- Carries four turning wedge holders that steer two laser beams.
- Datum: middle of the well floor; x along the beams, z up. The well is 20 long and 76 wide; the lid lies at z 19.
- Beams at y ±10.5, z 9.
- Holders: 14.95 mm diameter, 9.2 long, centred at x ±5, two per beam. They turn all round with about 0.05 mm play and may not slide towards each other. Each carries a 1 mm rubber ring in a groove of 13.3 mm root, at x -7.7 or 2.3, to be squeezed about 15%.
- Setting pins, 1.4 mm thick, come from above at x -2 and 8 and swing 45° each way.
- Lock screws M3x5 come from both sides at x -4 and 6, z 9, and press on the holders.
- Well floor: M3 threads at (1, ±27.5) for 10 mm screws, which should enter 3 to 4 mm.
- Stray light must be absorbed. 15 to 30 °C; 150 a year.

Four bores in two lines, side entries and little load make this a milled block of aluminium 6061-T6, anodised black against stray light.

It is 19.6 mm long, which leaves 0.2 mm to each well wall. Every holder has its own 15 mm bore, 9.4 mm deep from its face. A 0.8 mm web with a 12 mm hole, 0.5 mm thick where the rear groove cuts into it, stays between the pair as a shoulder, and the well wall keeps the holder in. Neighbouring bores are 6 mm apart. The bored diameter gives the rubber ring a 0.85 mm gap.

Two grooves, 3.8 mm wide, open the bores from above for the pins. They stop 3 mm above the beam axis, so the bore wall opposite each lock screw stays whole. The seats are bored first, because a groove would interrupt the cut. The front groove leaves an edge across the top of the front bores at x 6.1, and the lock threads open into them at x 6. The rings bound for x 2.3 stand 0.15 mm proud of the bore, and square edges could cut them on the way. Both places therefore have a 0.3 mm chamfer, like the lead-in, cut from inside the bore after milling and tapping.

The lock threads have 6 mm of metal between side face and bore; the chamfer takes 0.3 mm of it from the front ones, and the 5.7 mm left still hold the whole 5 mm screw. Ears 6.5 mm high let a 10 mm screw enter the floor by 3.5 mm.

CAD program (OpenSCAD, mm):

```openscad
// Wedge block. Each holder has its own bore, with a shoulder; grooves under the lid's slots let the setting pin in.

$fn = 96;
eps = 0.01;

CLEAR = 3.4;  // M3
BASE_Z = 4.5;  // underside of the laser head
BEAM_GAP = 21;
BEAM_Z = BASE_Z + 21;
BEAM_Y = BEAM_GAP / 2;
BEAM_YS = [-BEAM_Y, BEAM_Y];  // reference, measuring
LENGTH = 145;
FRONT = LENGTH / 2;
FRONT_WALL = 2;
CELL = 10;  // room of one holder along the beam
WELL_X = FRONT - FRONT_WALL - CELL;
WELL_Z = BASE_Z + 12;
HOLDER_XS = [WELL_X - CELL / 2, WELL_X + CELL / 2];
HOLDER_BORE = 15;
HOLDER_L = 9.2;
WEB_BORE = 12;
LEAD_IN = 0.3;
LOCK_AT = 1;  // from the holder's middle
PIN_AT = 3;
LOCK_XS = [for (x = HOLDER_XS) x + LOCK_AT];
SLOT_XS = [for (x = HOLDER_XS) x + PIN_AT];
BLOCK_L = 19.6;
BLOCK_W = 48;
BLOCK_H = 18.5;
BORE_DEPTH = (BLOCK_L - CELL + HOLDER_L) / 2;
EARS_W = 63;
EARS_H = 6.5;
GROOVE_W = 3.8;
GROOVE_DEPTH = 6.5;
BLOCK_SCREWS = [[LOCK_AT, -27.5], [LOCK_AT, 27.5]];

axis_z = BEAM_Z - WELL_Z;

module box_on_floor(l, w, h) {
    translate([-l / 2, -w / 2, 0])
        cube([l, w, h]);
}

// 45 degree chamfer that leads a rubber ring into a bore, up along z
module lead_in() {
    translate([0, 0, -eps])
        cylinder(h = LEAD_IN + 2 * eps,
                 r1 = HOLDER_BORE / 2 + LEAD_IN + eps,
                 r2 = HOLDER_BORE / 2 - eps);
}

// Bore for one holder, up along z from its mouth, with a 45 degree lead-in
module holder_bore() {
    translate([0, 0, -eps])
        cylinder(h = BORE_DEPTH + eps, d = HOLDER_BORE);
    lead_in();
}

module block() {
    difference() {
        union() {
            box_on_floor(BLOCK_L, BLOCK_W, BLOCK_H);
            box_on_floor(BLOCK_L, EARS_W, EARS_H);
        }

        // grooves for the setting pin
        for (x = SLOT_XS)
            translate([x - WELL_X, 0, BLOCK_H - GROOVE_DEPTH])
                box_on_floor(GROOVE_W, BLOCK_W + 2 * eps, GROOVE_DEPTH + eps);

        // holder bores, with the web between them as shoulder
        for (y = BEAM_YS) {
            translate([0, y, axis_z])
                rotate([0, 90, 0])
                    cylinder(h = BLOCK_L + 2 * eps, d = WEB_BORE, center = true);
            for (s = [-1, 1])
                translate([s * BLOCK_L / 2, y, axis_z])
                    rotate([0, -s * 90, 0])
                        holder_bore();
        }

        // lock screws, from the sides into the bores
        for (x = LOCK_XS, s = [-1, 1])
            translate([x - WELL_X, s * BLOCK_W / 2, axis_z])
                rotate([s * 90, 0, 0])
                    translate([0, 0, -eps])
                        cylinder(h = BLOCK_W / 2 - BEAM_Y + eps, d = 3);

        // chamfers on the way of the front holders' rubber rings
        for (s = [-1, 1]) {
            // edge of the front groove, above the groove's floor only
            intersection() {
                translate([SLOT_XS[1] - WELL_X - GROOVE_W / 2, s * BEAM_Y, axis_z])
                    rotate([0, -90, 0])
                        lead_in();
                translate([0, 0, BLOCK_H - GROOVE_DEPTH])
                    box_on_floor(BLOCK_L, BLOCK_W, GROOVE_DEPTH);
            }
            // mouth of the front lock thread; the cone ends inside the bore
            translate([LOCK_XS[1] - WELL_X, s * (BEAM_Y + HOLDER_BORE / 2 + LEAD_IN), axis_z])
                rotate([s * 90, 0, 0])
                    translate([0, 0, -eps])
                        cylinder(h = 1 + eps, r1 = 3 / 2 - eps, r2 = 3 / 2 + 1);
        }

        // block screws, through the ears
        for (p = BLOCK_SCREWS)
            translate([p[0], p[1], -eps])
                cylinder(h = EARS_H + 2 * eps, d = CLEAR);
    }
}

block();
```
